A two-stage belt drive turns a robot's tool. Between the stages runs this upright shaft, overhung below its two bearings. Heights are from the seat of the large wheel, up positive.

- Large wheel, aluminium, hung from below: bore 10 mm, web 4 mm thick, four M4 screws at radius 11. Its belt pulls 200 N at −1.
- Steel pinion: bore 10 mm, from 5 to 33, with a 3 mm keyway. Its belt pulls 500 N at 19, the opposite way, and is tensioned first.
- Ball bearings, bore 10 mm: 37 to 43 and 55 to 61. Spacers fill the gaps, and the stack ends at 65 under a washer with a 5.3 mm hole.
- Peak torque 6.1 N m, reversing.
- One per robot, 1,200 robots a year.

The worst moment comes during assembly, when only the pinion's belt is tight. It bends the shaft with 500 N × 21 mm = 10.5 N m at the lower bearing. On 10 mm diameter that is 107 MPa, comfortable for C45 steel. The peak torque runs only between wheel and pinion, and gives 31 MPa of shear there.

The wheel is aluminium and carries the full torque, so I don't key it. The shaft has a head 31 mm in diameter and 5 mm thick, with four M4 threads for the wheel. A 3.5 mm stub below the head centres the wheel. The head's upper side is also the stop for the pinion.

The pinion takes a 3 × 3 × 22 key, sunk 1.8 mm. At 6.1 N m it presses on the shaft with about 35 MPa.

The shaft ends at 64.5, half a millimetre short of the stack, so that an M5 end screw clamps pinion, spacers and bearings together. It is turned on a centre; the keyway and the head's holes follow.

CAD program (FreeCAD, mm):

```python
"""Countershaft."""

import math
import FreeCAD as App
import Part
from FreeCAD import Vector


def polar(radius, angle):
    return radius * math.cos(math.radians(angle)), radius * math.sin(math.radians(angle))


def circle_of(radius, count, start=0):
    return [polar(radius, start + 360 * k / count) for k in range(count)]


PITCH = 0.8  # M5
TAP_DRILL = 4.2
TAP_SIZE, TAP_DEPTH = 5, 12
WHEEL_SCREW_SIZE = 4

Z_RING = 405
RING_T = 9
Z_FRAME = Z_RING + RING_T
FRAME_H = 50
Z_SEAM = Z_FRAME + FRAME_H
BELT_PLAY = 1
PULLEY_FLANGE = 1
SECOND_BELT_FACE = 25 + BELT_PLAY
COUNTER_BEARING, COUNTER_SPACERS, COUNTER_HEAD_D, COUNTER_HEAD_H, COUNTER_PILOT = (10, 22, 6), (4, 12), 31, 5, 3.5
COUNTER_LIP = 3
CIRCLIP_Z = COUNTER_LIP + 2 * COUNTER_BEARING[2] + COUNTER_SPACERS[1]
Z_COUNTER_BEARING = Z_SEAM + COUNTER_LIP
Z_SECOND_BELT = Z_COUNTER_BEARING - COUNTER_SPACERS[0] - PULLEY_FLANGE - SECOND_BELT_FACE / 2
Z_PINION = Z_SECOND_BELT - SECOND_BELT_FACE / 2 - PULLEY_FLANGE
Z_WHEEL = Z_PINION - COUNTER_HEAD_H  # where the wheel's web is screwed to the countershaft's head
WHEEL_SCREWS = circle_of(11, 4, 45)
Z_END_WASHER = Z_SEAM + CIRCLIP_Z + COUNTER_SPACERS[0]
COUNTER_L = Z_END_WASHER - 0.5 - Z_WHEEL
KEY_W = 3
KEY_L = 22
KEY_Z = 20
KEY_DEPTH = 1.8
COUNTERSHAFT = [(0, -COUNTER_PILOT), (COUNTER_BEARING[0] / 2, -COUNTER_PILOT, 0.5), (COUNTER_BEARING[0] / 2, 0), (COUNTER_HEAD_D / 2, 0, 0.3), (COUNTER_HEAD_D / 2, COUNTER_HEAD_H, 0.3),
                (COUNTER_BEARING[0] / 2, COUNTER_HEAD_H), (COUNTER_BEARING[0] / 2, COUNTER_L, 0.5), (0, COUNTER_L)]


def corners(section):
    """The corners of a turned section, with its chamfers worked in."""
    points = []
    for k, (r, z, *cut) in enumerate(section):
        for other in (section[k - 1], section[(k + 1) % len(section)]) if cut else ():
            step = cut[0] / math.dist((r, z), other[:2])
            points.append((r + (other[0] - r) * step, z + (other[1] - z) * step))
        if not cut:
            points.append((r, z))
    return points


def turned(section):
    points = [Vector(r, 0, z) for r, z in corners(section)]
    face = Part.Face(Part.makePolygon(points + points[:1]))
    return face.revolve(Vector(0, 0, 0), Vector(0, 0, 1), 360)


def tapped_hole():
    """What the drill and the tap take away from the shaft's end."""
    r, core = TAP_SIZE / 2, TAP_DRILL / 2
    deep = TAP_DEPTH + 3 * PITCH  # how deep the pilot drill goes at its full diameter
    tip = deep + core / math.tan(math.radians(59))
    wall = [(0, 0), (r, 0), (r, TAP_DEPTH), (core, TAP_DEPTH), (core, deep), (0, tip)]
    return turned([(radius, COUNTER_L - z) for radius, z in wall])


def key_shape(height):
    x = COUNTER_BEARING[0] / 2 - KEY_DEPTH
    r = KEY_W / 2
    low, high = KEY_Z - KEY_L / 2, KEY_Z + KEY_L / 2
    a, b = Vector(x, -r, low + r), Vector(x, r, low + r)
    c, d = Vector(x, r, high - r), Vector(x, -r, high - r)
    outline = Part.Wire([
        Part.Arc(a, Vector(x, 0, low), b).toShape(),
        Part.LineSegment(b, c).toShape(),
        Part.Arc(c, Vector(x, 0, high), d).toShape(),
        Part.LineSegment(d, a).toShape(),
    ])
    return Part.Face(outline).extrude(Vector(height, 0, 0))


wheel_holes = [Part.makeCylinder(WHEEL_SCREW_SIZE / 2, COUNTER_HEAD_H, Vector(x, y, 0)) for x, y in WHEEL_SCREWS]

result = turned(COUNTERSHAFT)
for tool in [tapped_hole(), *wheel_holes, key_shape(KEY_W)]:
    result = result.cut(tool)
Part.show(result)
```
